- Lower leg of a spider robot, between a driven knee and a free ankle 85 mm away.
- Datum: knee axis at the leg's mid-plane; mm.
- Thigh inside the knee: 32 wide, 0.8 mm cheeks, end radius 16, lower edges 16 below the line of its axes.
- Knee drive: a horn facing out at 18.5 on one side, with a 4 mm recess and 1.6 mm screws at 7 and 13, its arm pointing away from the ankle; 0.18 N m. The other side is a bush facing out at 17.9 with a 3.9 mm screw shoulder. Sides swap between left and right legs.
- Ankle: the foot's two bushes face out at 18.1 either side, with 3.9 mm shoulders. The foot rocks freely.
- The knee works from 25° to 130° of bend. At 133° this part must stop it against the thigh and take up to 30 N a side when the robot drops.
- It is the most visible part and should give the robot its spider character.
- Yearly need: 600.

The shin has to straddle the thigh and the foot, so it is a fork 37 mm wide inside from knee to ankle. I cut it from 1 mm 5052-H32. A web along the front, from 14 to 74 mm, ties the cheeks together and leaves both joints open.

The cheeks taper from 17 mm radius at the knee to 8 mm at the ankle. The 4 mm bores are reamed in line after folding, and both cheeks are alike, so the part fits either side.

For the stop, a 12 mm long tab folds inward from each cheek's back edge and meets the thigh 36 mm from the knee. There the thigh's edge crosses the tab at 53° and bears on its knee end alone, so I count only 3.8 mm of the root, as much as the lever. Of the 30 N, 18 bend the tab, and its root sees 18 × 3.8 / (3.8 × 1² / 6) = 108 MPa. The other 24 N push along the tab and add about 4. That is still under the sheet's yield of about 190.

A ring of 16 slots round the knee is ornament, but one slot also takes the outer horn screw. The spearhead cuts and the 40 mm crest are for looks only. A 45° lip closes the gap under the knee.

The part in CadQuery (millimetres):

```python
"""Shin."""

import math
import cadquery as cq

FORK_T = 1.0  # sheet
BEND_R = 1.0
FORK_FOLD = BEND_R + FORK_T
CENTRE_HOLE = 4.0  # reamed in line; takes the shoulder of the horn screw or of the pivot screw, so that one link serves left and right
ARM_ROW = (4.0, 7.0, 10.0, 13.0)  # places along the horn's arm; only 7 and 13 are used here
ARM_HOLES = ARM_ROW[1::2]  # two of them take screws, which clock the link to 0.5 degrees and bear 14 N at stall
ARM_CLEAR = 1.7
FORK_GAP = 2.5  # between a fork and the link inside it
SLIT_R = 0.4
THIGH_W, THIGH_R = 32.0, 16.0
FORK_INSIDE = THIGH_W + 2 * FORK_GAP  # between the cheeks
FORK_W = FORK_INSIDE + 2 * FORK_T
TIBIA = 85.0
KNEE_R, ANKLE_R = 17.0, 8.0
SHIN_TAPER = math.degrees(math.asin((KNEE_R - ANKLE_R) / TIBIA))
CREST_L, CREST_W, CREST_R = 40.0, 20.0, 1.5  # an ornament that carries no load; it takes a set from about 29 N sideways
SHIN_WEB = (14.0, 74.0)
SHIN_RELIEFS = (5.0, 5.0)
LIP_W, LIP_L, LIP_ANGLE = 28.0, 8.0, 45.0
ROSETTE_SLOTS, ROSETTE_IN, ROSETTE_OUT = 16, 9.5, 14.0
SPEAR_MIDDLE = ((20.0, 8.0), (20.0, -8.0), (28.5, 0.0))
SPEAR_SIDE = ((22.5, 9.5), (31.5, 1.2), (56.0, 2.0))
CREST_MIDDLE = ((-35.0, 5.0), (-35.0, -5.0), (-24.5, 0.0))
CREST_SIDE = ((-20.0, 10.0), (-22.5, 2.5), (-35.0, 7.5))
SHIN_EYE_X, SHIN_EYE_D = 68.0, 2.5
KNEE_STOP, TAB_L, TAB_REACH = 133, 12.0, 7.0
TAB_SLANT = math.radians(180 - KNEE_STOP + SHIN_TAPER)
TAB_FROM = (THIGH_R + (KNEE_R + FORK_FOLD) * math.cos(TAB_SLANT)) / math.sin(TAB_SLANT)  # along the back edge


def polar(radius, angle):
    return radius * math.cos(math.radians(angle)), radius * math.sin(math.radians(angle))


def opening(corners):
    """An ornamental triangle with eased corners."""
    return cq.Workplane("XZ").polyline(corners).close().extrude(FORK_W).edges("|Y").fillet(SLIT_R)


def web_section(workplane, span, t, radius=BEND_R):
    """A web with its two folds, seen along them; the outer face lies on y = 0."""
    fold = radius + t
    side, flat = span / 2, span / 2 - fold
    return (
        workplane.moveTo(-flat, 0)
        .lineTo(flat, 0)
        .radiusArc((side, fold), -fold)
        .lineTo(side - t, fold)
        .radiusArc((flat, t), radius)
        .lineTo(-flat, t)
        .radiusArc((t - side, fold), radius)
        .lineTo(-side, fold)
        .radiusArc((-flat, 0), -fold)
        .close()
    )


def shin_cheek():
    knee = polar(KNEE_R, 90 - SHIN_TAPER)
    ankle_x, ankle_y = polar(ANKLE_R, 90 - SHIN_TAPER)
    half = (
        cq.Workplane("XZ", origin=(0, FORK_T - FORK_W / 2, 0))
        .moveTo(TIBIA + ANKLE_R, 0)
        .radiusArc((TIBIA + ankle_x, ankle_y), -ANKLE_R)
        .lineTo(*knee)
        .tangentArcPoint((-CREST_L, CREST_W / 2), relative=False)
        .lineTo(-CREST_L, 0)
        .close()
        .extrude(FORK_T)
        .edges("|Y").edges("<X").edges(">Z")
        .fillet(CREST_R)
        .cut(opening(SPEAR_SIDE))
        .cut(opening(CREST_SIDE))
    )
    return (
        half.mirror("XY", union=True)
        .cut(opening(SPEAR_MIDDLE))
        .cut(opening(CREST_MIDDLE))
        .pushPoints([(0, 0), (TIBIA, 0)])
        .circle(CENTRE_HOLE / 2)
        .cutBlind(FORK_T)
        .polarArray((ROSETTE_IN + ROSETTE_OUT) / 2, 0, 360, ROSETTE_SLOTS)
        .slot2D(ROSETTE_OUT - ROSETTE_IN, ARM_CLEAR)  # one slot takes the outer horn screw
        .cutBlind(FORK_T)
        .pushPoints([(-ARM_HOLES[0], 0)])
        .circle(ARM_CLEAR / 2)
        .cutBlind(FORK_T)
        .pushPoints([(SHIN_EYE_X, 0)])
        .circle(SHIN_EYE_D / 2)
        .cutBlind(FORK_T)
    )


# both are drawn level and then turned about the knee by the taper
SHIN_FRONT = cq.Plane(origin=(SHIN_WEB[0], 0, KNEE_R + FORK_FOLD), xDir=(0, -1, 0), normal=(1, 0, 0))
SHIN_BACK = cq.Plane(origin=(TAB_FROM, 0, -KNEE_R - FORK_FOLD), xDir=(0, 1, 0), normal=(1, 0, 0))

web = (
    cq.Workplane(SHIN_FRONT)
    .moveTo(0, FORK_T / 2)
    .rect(FORK_W - 2 * FORK_FOLD, FORK_T)
    .extrude(SHIN_WEB[1] - SHIN_WEB[0])
)
folds = web_section(
    cq.Workplane(SHIN_FRONT).workplane(offset=SHIN_RELIEFS[0]), FORK_W, FORK_T
).extrude(SHIN_WEB[1] - SHIN_WEB[0] - sum(SHIN_RELIEFS))

# the lip that closes the gap under the knee
lip_bend = (
    cq.Workplane(SHIN_FRONT)
    .moveTo(0, FORK_T / 2)
    .rect(LIP_W, FORK_T)
    .revolve(LIP_ANGLE, (0, FORK_FOLD, 0), (1, FORK_FOLD, 0))
)
lip = (
    cq.Workplane(SHIN_FRONT)
    .moveTo(0, FORK_T / 2)
    .rect(LIP_W, FORK_T)
    .extrude(-LIP_L)
    .rotate((SHIN_WEB[0], 0, KNEE_R), (SHIN_WEB[0], -1, KNEE_R), LIP_ANGLE)
)
front = web.union(folds).union(lip_bend).union(lip).rotate((0, 0, 0), (0, 1, 0), SHIN_TAPER)

# the two tabs of the knee stop
tabs = (
    web_section(cq.Workplane(SHIN_BACK), FORK_W, FORK_T)
    .extrude(TAB_L)
    .cut(cq.Workplane(SHIN_BACK).rect(FORK_W - 2 * TAB_REACH, 2 * FORK_FOLD).extrude(TAB_L))
    .rotate((0, 0, 0), (0, 1, 0), -SHIN_TAPER)
)

cheek = shin_cheek()
result = front.union(cheek).union(cheek.mirror("XZ")).union(tabs)
```
